- Carries a motor pod at the end of a drone's folding arm.
- Datum: the hinge's parting face, measured outward along the arm. The motor's axis is at 512 mm.
- Hinge sleeve: bore 40.15 mm, from its floor at 3 mm to its mouth at 36 mm. Screws M3 at 13 and 28 mm, in three rows: 45° to either side of the top, and underneath.
- Pod: butts against the tube at 357 mm, with a 37.6 mm spigot, 36 mm long, inside. Screws M3 on top at 331 and 347 mm.
- The screws must set the motor upright to the hinge.
- Leads of 7 and 3.5 mm run inside, with 40 mm of slack.
- Load: 82 N of thrust, upward at the motor.
- Rain and sun. 300 a year.

Thrust bends the tube most where it leaves the sleeve: 82 N × 476 mm = 39 N m. Sleeve and spigot fix a tube of 40 mm outside and 38 mm inside, so I check whether 1 mm of 6061-T6 is enough. Its section modulus is 1,165 mm³, which gives 34 MPa, far below yield. As a cantilever it would bend by under 2 mm at the motor, so the thrust stays upright.

Carbon tube would be lighter, but it corrodes aluminium fittings that touch it, and eight cross holes would cut its fibres.

The piece is sawn to 354 mm and drilled in one jig, with 3.1 mm holes at both ends. One jig matters because these holes clock the pod to the hinge; the screws are pegs beside the adhesive, which carries the load. The bore leaves ample room for the leads' slack.

White paint protects the outside. The end that goes into the sleeve is masked, since glue should hold on metal and not on paint.

The part in build123d (millimetres):

```python
"""Arm tube. Z runs outward from the hinge's parting face, and the arm's top faces -X."""

from build123d import *

JOINT_R = 328
MOTOR_R = 840
MOTOR_X = MOTOR_R - JOINT_R
SLEEVE_FLOOR = 3
SLEEVE_SCREW_XS = (13, 28)
SCREW_ROWS = (45, 180, 315)
TUBE_D = 40
TUBE_WALL = 1
POD_START = -155
POD_SCREW_XS = (-10, -26)
BOTTOM = (Align.CENTER, Align.CENTER, Align.MIN)
SLEEVE_ROWS = [Pos(x, 0, 0) * Rot(a, 0, 0) for a in SCREW_ROWS for x in SLEEVE_SCREW_XS]
POD_ROWS = [Pos(POD_START + x, 0, 0) for x in POD_SCREW_XS]


def tube(d, wall, start, end, holes=(), hole_d=0):
    """A tube along Z; holes are places whose own Z points out through its wall."""
    with BuildPart() as length:
        with BuildSketch(Plane.XY.offset(start)):
            Circle(d / 2)
            Circle(d / 2 - wall, mode=Mode.SUBTRACT)
        extrude(amount=end - start)
        if holes:
            with Locations(*holes):
                Cylinder(hole_d / 2, d, align=BOTTOM, mode=Mode.SUBTRACT)
    return length.part


ALONG_X = Rot(0, 90, 0)
ARM_HOLES = [ALONG_X.inverse() * row for row in SLEEVE_ROWS + [Pos(MOTOR_X, 0, 0) * row for row in POD_ROWS]]
ARM_ENDS = (SLEEVE_FLOOR, MOTOR_X + POD_START)

result = tube(TUBE_D, TUBE_WALL, *ARM_ENDS, ARM_HOLES, 3.1)
```
